A direct-drive propeller motor needs its shaft. It joins the spinning cap to two ball bearings and centres the propeller hub.

From the motor's foot (z = 0) upward:
- bearing inner rings, 4 mm bore, at z = 0 to 4 and 16 to 20;
- the aluminium cap, with a 4.00 mm bore from z = 20 to 26.5;
- the hub, standing on the cap at z = 26.5, with a 6.00 mm bore at least 6 mm deep.

A shim 0.5 mm thick goes under the lower ring to set the end float. Stay above z = −4.

The rotor pulls upward with 30 N at up to 6,000 rpm. Cap and shaft stay together for life, but a technician must be able to slide them out of the bearings by hand once one retainer is off. No press force may cross the balls. Rain reaches it. Quantity: 1,800 a year.

Two fits on one nominal 4 mm diameter decide this shaft. Up to z = 20.2 it is 3.99 mm and slides through the inner rings by hand. Above that it is 4.03 mm, a 0.03 mm press in the cap.

A 5.94 mm head rests on the cap's top face. Lift pushes the cap up against it, so the press fit doesn't carry the thrust alone. The same head stands 2.5 mm high in the hub's bore and centres it.

Below the shim, a groove 3.2 mm across takes an E-clip, which is the one retainer to remove. The groove is 0.65 mm wide for a 0.6 mm clip, and the shaft ends at z = −2.4.

I turn it from 420 stainless, which stands rain and can be hardened, here to 52 HRC. Grinding after hardening brings the sliding part to between 3.985 and 3.990 mm. Hundredths wouldn't do there, as a ring's 4 mm bore may be as small as 3.992 mm.

The model, in build123d:

```python
"""Motor shaft."""

from build123d import *

FIT = 0.06                                    # comes off the shaft of a sliding fit
LEAD_IN = 0.5
MOTOR_H = 26.5
SHAFT_D, SHAFT_PRESS, SHAFT_HEAD_D, SHAFT_HEAD_H, SHAFT_END, SHAFT_STEP = 4, 0.03, 6, 2.5, -2.4, 20.2
JOURNAL_D = 3.99
SHIM_T, CLIP_T, CLIP_GROOVE = 0.5, 0.6, 3.2                      # DIN 6799; the shim is picked to leave under 0.1 of end float


def half_section(*points):
    """The (radius, z) outline of a turned piece."""
    with BuildSketch(Plane.XZ) as section:
        with BuildLine():
            Polyline(*points, close=True)
        make_face()
    return section.sketch


r, press, head, groove = JOURNAL_D / 2, (SHAFT_D + SHAFT_PRESS) / 2, (SHAFT_HEAD_D - FIT) / 2, CLIP_GROOVE / 2
top, low = MOTOR_H + SHAFT_HEAD_H, -SHIM_T - CLIP_T - 0.05
with BuildPart() as shaft:
    revolve(half_section((0, SHAFT_END), (r - 0.3, SHAFT_END), (r, SHAFT_END + 0.3), (r, low), (groove, low), (groove, -SHIM_T), (r, -SHIM_T),
                         (r, SHAFT_STEP), (press, SHAFT_STEP), (press, MOTOR_H), (head, MOTOR_H), (head, top - LEAD_IN), (head - LEAD_IN, top), (0, top)), Axis.Z)

result = shaft.part
```
